Each of a robot's six steering gearboxes drives its crank through a friction clutch that slips at 80 to 90 N m. You have the shaft that carries the clutch.

Heights are from the gearbox's middle. The gearbox has a hollow output shaft, bore 18, from +34.5 to -34.5, with a keyway for a 6 × 6 key and a 1 mm chamfer round the bore's lower mouth. The clutch hangs below it. In order downward come a friction ring 48 × 28.3 × 3, the crank, 7.7 thick on a 25 × 28 plain bush 12 long, a second friction ring, a pressure plate 4.5 thick, and two nested disc springs, bore 25.4, together 4.8 high when fitted. An M20 × 1 lock nut, 9.6 high, loads them to about 6 kN.

The shaft must drive the upper ring's top face and the pressure plate. The plate must still follow 1 mm of lining wear. The crank's rod pulls sideways with up to 2.3 kN, at height -63. We need 360 a year.

Everything sits on one axis, so this is a turned part, in C45, with its two seats ground.

The stem is 18 mm and fills the gearbox's bore. A 50 mm keyway takes the torque, and a circlip groove above the hollow shaft holds it up. Counting only the 14.5 mm circle left beside the keyway, 90 N m makes 150 MPa of torsion. The rod's pull bends the stem at the bore's end: 2.3 kN × 28 mm / 573 mm³ = 112 MPa. A sharp corner between stem and flange could raise that stress about threefold there, and a grinding wheel can't reach into one. So the stem runs into the flange in a radius of 0.8 mm, which keeps the rise to a little over twofold; the 1 mm chamfer of the hollow shaft's bore clears it.

Below the gearbox a flange, 48 across and 5.5 thick, bears against the hollow shaft's end and drives the upper friction ring. The 25 mm seat under it carries the crank's bush. The grinding wheel can't reach into a sharp corner here either, so the seat ends at the flange in a relief groove, 1 mm wide and 0.3 mm deep. On the 24.4 mm left, the rod's pull makes only 2.3 kN × 23 mm / 1426 mm³ = 37 MPa.

The pressure plate needs drive and free travel together, so the seat is milled to a 21 mm square there. The square starts 1 mm above the plate's fitted place, which is the wear allowance. The M20 × 1 thread ends 12 mm past the springs, beyond the nut's locking ring.

The part in build123d (millimetres):

```python
"""Clutch shaft. Keyed in the gearbox's hollow shaft; its flange drives the crank's upper face, and its square the pressure plate"""

from build123d import *

SLIP = 0.01
SHAFT_D = 25
COLLAR_D = 32
NUT_THREAD = 20
NUT_REACH = 12  # the thread passes the nut's locking ring
GEAR_HALF = 31.5
GEAR_HUB_HALF, GEAR_BORE, GEAR_KEY, GEAR_KEY_DEPTH = GEAR_HALF + 3, 18, (50, 6, 6), 3.5  # hollow shaft of a size 040 worm gearbox, and its DIN 6885 key
GEAR_CLIP_Z = GEAR_HUB_HALF + 0.2
GEAR_CLIP_W = 1.3
GEAR_CLIP_GROOVE = 17
CLUTCH_D, CLUTCH_FLANGE_T, LINING_T, CRANK_T, PRESSURE_T = 48, 5.5, 3, 7.7, 4.5  # the tie rod passes this diameter on the steering stop
CLUTCH_SQUARE = 21
CLUTCH_WEAR = 1
STEM_FILLET = 0.8  # clears the 1 mm chamfer of the hollow shaft's bore
SEAT_RELIEF_W, SEAT_RELIEF_DEPTH = 1, 0.3  # the grinding wheel runs out here, at the flange
DISC_SPRING_T = 2
DISC_SPRING_L = 2.8
DISC_SPRINGS = 2
CRANK_DROP = GEAR_HUB_HALF + CLUTCH_FLANGE_T + LINING_T + CRANK_T  # from the gearbox's middle to the undersides of crank, pressure plate and springs
PRESSURE_DROP = CRANK_DROP + LINING_T + PRESSURE_T
DISC_SPRING_DROP = PRESSURE_DROP + DISC_SPRING_L + (DISC_SPRINGS - 1) * DISC_SPRING_T
SIDE_VIEW = Plane(origin=(0, 0, 0), x_dir=(1, 0, 0), z_dir=(0, -1, 0))  # x across, z up
END_VIEW = Plane.YZ  # y across, z up


def half_section(points):
    """Half the cut through a turned piece, as (radius, z), to be revolved about z."""
    with BuildSketch(SIDE_VIEW) as half:
        Polygon(*points, align=None)
    return half.sketch


SEAT_R = (SHAFT_D - SLIP) / 2
STEM_R, STEM_TOP, CLUTCH_FACE = (GEAR_BORE - SLIP) / 2, GEAR_HUB_HALF + 4, -GEAR_HUB_HALF - CLUTCH_FLANGE_T
SQUARE_TOP, SQUARE_END, CLUTCH_END = PRESSURE_T + CLUTCH_WEAR - PRESSURE_DROP, CLUTCH_WEAR - DISC_SPRING_DROP, -DISC_SPRING_DROP - NUT_REACH
STEM_PROFILE = [(STEM_R - 0.8, STEM_TOP), (STEM_R, STEM_TOP - 0.8), (STEM_R, -GEAR_HUB_HALF), (CLUTCH_D / 2 - 0.5, -GEAR_HUB_HALF), (CLUTCH_D / 2, -GEAR_HUB_HALF - 0.5)]
CLUTCH_PROFILE = [(NUT_THREAD / 2 - 0.8, CLUTCH_END), (NUT_THREAD / 2, CLUTCH_END + 0.8), (NUT_THREAD / 2, SQUARE_END), (SHAFT_D / 2 - 0.4, SQUARE_END), (SEAT_R, SQUARE_END + 0.4),
                  (SEAT_R, CLUTCH_FACE), (CLUTCH_D / 2 - 0.3, CLUTCH_FACE), (CLUTCH_D / 2, CLUTCH_FACE + 0.3)]


def turned(points):
    with BuildPart() as piece:
        revolve(half_section(points), Axis.Z)
    return piece.part


def ring(bore, outside, start, end):
    return turned([(bore / 2, start), (outside / 2, start), (outside / 2, end), (bore / 2, end)])


with BuildPart() as shaft:
    revolve(half_section([(0, CLUTCH_END), *CLUTCH_PROFILE, *reversed(STEM_PROFILE), (0, STEM_TOP)]), Axis.Z)
    fillet(shaft.edges().filter_by(GeomType.CIRCLE).filter_by(lambda e: abs(e.radius - STEM_R) < 0.01 and abs(e.center().Z + GEAR_HUB_HALF) < 0.01), STEM_FILLET)
    for z, width, floor in ((SQUARE_END - 1.6, 1.6, NUT_THREAD - 1.5), (GEAR_CLIP_Z, GEAR_CLIP_W, GEAR_CLIP_GROOVE),
                            (CLUTCH_FACE - SEAT_RELIEF_W, SEAT_RELIEF_W, SHAFT_D - 2 * SEAT_RELIEF_DEPTH)):  # thread relief, circlip groove and the seat's relief
        add(ring(floor, COLLAR_D, z, z + width), mode=Mode.SUBTRACT)
    with BuildSketch(Plane.XY.offset(SQUARE_END)):
        Circle(CLUTCH_D / 2)
        Rectangle(CLUTCH_SQUARE, CLUTCH_SQUARE, mode=Mode.SUBTRACT)
    extrude(amount=SQUARE_TOP - SQUARE_END, mode=Mode.SUBTRACT)
    with BuildSketch(END_VIEW.offset(GEAR_BORE / 2 - GEAR_KEY_DEPTH)):
        SlotOverall(*GEAR_KEY[:2], rotation=90)
    extrude(amount=GEAR_KEY_DEPTH, mode=Mode.SUBTRACT)

result = shaft.part
```
